In the brush drive of a floor robot, the motor's gears end too far from the brush's own gear to mesh with it. A gear on a fixed 2 mm steel pin must bridge them without changing the brush gear's speed of 1,200 rpm. On one side, 13.0 mm away, is a PA6 pinion of 13 teeth, module 0.6, shifted by +0.3; on the other, 17.74 mm away, the brush gear, PA6, 30 teeth, module 0.6, shifted by -0.3. Measured from the seat on the case, the pinion's teeth span -0.4 to 3.5 mm, the brush gear's 0.2 to 3.4 mm, and the cover lies at 3.7 mm. A jammed brush loads the teeth with 16 N. The case is greased, and one gear goes into each of 300,000 robots a year.

Equal speed doesn't fix the teeth of an idler, but the two distances do: 30 teeth of module 0.6, shifted in by 0.3, mesh at both with 0.1 mm of running room.

Acetal is chosen because both mates are PA6, and unlike plastics wear less on each other. It also slides well on the steel pin. The gear is injection moulded in one piece.

Each tooth is bent one way by the pinion and the other way by the brush gear in every turn. With 16 N on 3.2 mm of shared width and a tooth factor of 0.28, since the inward shift thins the teeth at their roots, that is 16/(3.2 × 0.6 × 0.28) = 30 MPa, at a jam only, and under half of acetal's yield stress of about 65 MPa.

A width of 3.4 mm covers the brush gear's teeth and leaves 0.3 mm of end play. A ring 1.4 mm deep is cored from one face; hub, web and rim are then each about 2 mm thick or a little less, so the gear stays round as it cools. The bore is 2.08 mm.

CAD program (build123d, mm):

```python
"""Brush idler."""

import math
from functools import cache
from build123d import *

BRUSH_GEAR = (0.6, 30)
SHIFT = 0.3
BACKLASH = 0.1
GEAR_PIN = 2
XZ = Plane.XZ  # sketches in x, z; heights along -y
pockets = []  # what has been cut from the piece in hand: the cores of its mould have these shapes


def polar(r, angle, at=(0, 0)):
    return at[0] + r * math.cos(math.radians(angle)), at[1] + r * math.sin(math.radians(angle))


def outline(points, grow=0):
    """A closed sketch through corners (x, y) or (x, y, radius), moved outward by grow."""
    corners = [Vector(*p[:2]) for p in points]
    way = math.copysign(1, sum(a.cross(b).Z for a, b in zip(corners, corners[1:] + corners[:1])))
    ends, arcs = [], []
    for k, b in enumerate(corners):
        u, v = (b - corners[k - 1]).normalized(), (corners[(k + 1) % len(corners)] - b).normalized()
        tip = b + Vector(u.Y + v.Y, -u.X - v.X) * (way * grow / (1 + u.dot(v)))
        r = max(points[k][2] + math.copysign(1, way * u.cross(v).Z) * grow, 0.1) if len(points[k]) > 2 and points[k][2] else 0
        half = math.acos(max(-1, min(1, u.dot(v)))) / 2
        ends.append((tip - u * r * math.tan(half), tip + v * r * math.tan(half)))
        arcs.append([Edge.make_three_point_arc(ends[k][0], tip + (v - u).normalized() * r * (1 / math.cos(half) - 1), ends[k][1])] if r else [])
    return Wire([e for k in range(len(corners)) for e in (*arcs[k], Edge.make_line(ends[k][1], ends[(k + 1) % len(corners)][0]))])


def turned(profile, at=(0, 0), on=Plane.XY, start=0, arc=360):
    """The profile (r, z) revolved about an upright axis."""
    return Solid.revolve(Face(outline(profile).moved(XZ.location)), arc, Axis.Z).moved(on.location * Pos(*at) * Rot(0, 0, start))


def bore(at, d, mouth, end, lead=0.3, on=Plane.XY):
    """A pin hole with a lead-in chamfer at its mouth."""
    way = math.copysign(1, end - mouth)
    return turned([(0, mouth), (d / 2 + lead, mouth), (d / 2, mouth + way * lead), (d / 2, end), (0, end)], at, on)


def pad(*solids):
    add(list(solids), clean=False)


def cut(*solids):
    pockets.extend(solids)
    add(list(solids), clean=False, mode=Mode.SUBTRACT)


def shift_of(gear):
    return SHIFT if gear[1] < 17 else -SHIFT


def tip_r(gear):
    return gear[0] * (gear[1] / 2 + 1 + shift_of(gear))


def teeth(gear, z0, z1):
    """Involute spur teeth of 20 degrees, the first on +x."""
    m, count = gear
    involute, pressure = lambda a: math.tan(a) - a, math.radians(20)
    base, root, tip = m * count / 2 * math.cos(pressure), tip_r(gear) - 2.25 * m, tip_r(gear)
    half = lambda r: math.degrees((math.pi / 2 + 2 * shift_of(gear) * math.tan(pressure) - BACKLASH / 2) / count + involute(pressure) - involute(math.acos(min(1, base / r))))
    start, edges = max(base, root), []
    for k in range(count):
        a, b = 360 * k / count, 360 * (k + 1) / count
        flank = (start, (start + tip) / 2, tip)
        edges += [Edge.make_three_point_arc(*(polar(r, a - half(r)) for r in flank)), Edge.make_line(polar(tip, a - half(tip)), polar(tip, a + half(tip))),
                  Edge.make_three_point_arc(*(polar(r, a + half(r)) for r in flank[::-1]))]
        gap = [polar(start, a + half(start)), polar(root, (a + b) / 2), polar(start, b - half(start))]
        edges.append(Edge.make_three_point_arc(*gap) if start > root else Edge.make_line(gap[0], gap[2]))
    return Solid.extrude(Face(Wire(edges)), (0, 0, z1 - z0)).moved(Pos(0, 0, z0))


@cache
def make_brush_idler():
    """Spans the gap between pinion and brush gear"""
    with BuildPart() as gear:
        pad(teeth(BRUSH_GEAR, 0, 3.4))
        cut(turned([(3, 0), (6.4, 0), (6, 1.4), (3.4, 1.4)]), bore((0, 0), GEAR_PIN + 0.08, 0, 3.4, 0.2))
    return gear.part


result = make_brush_idler()
```
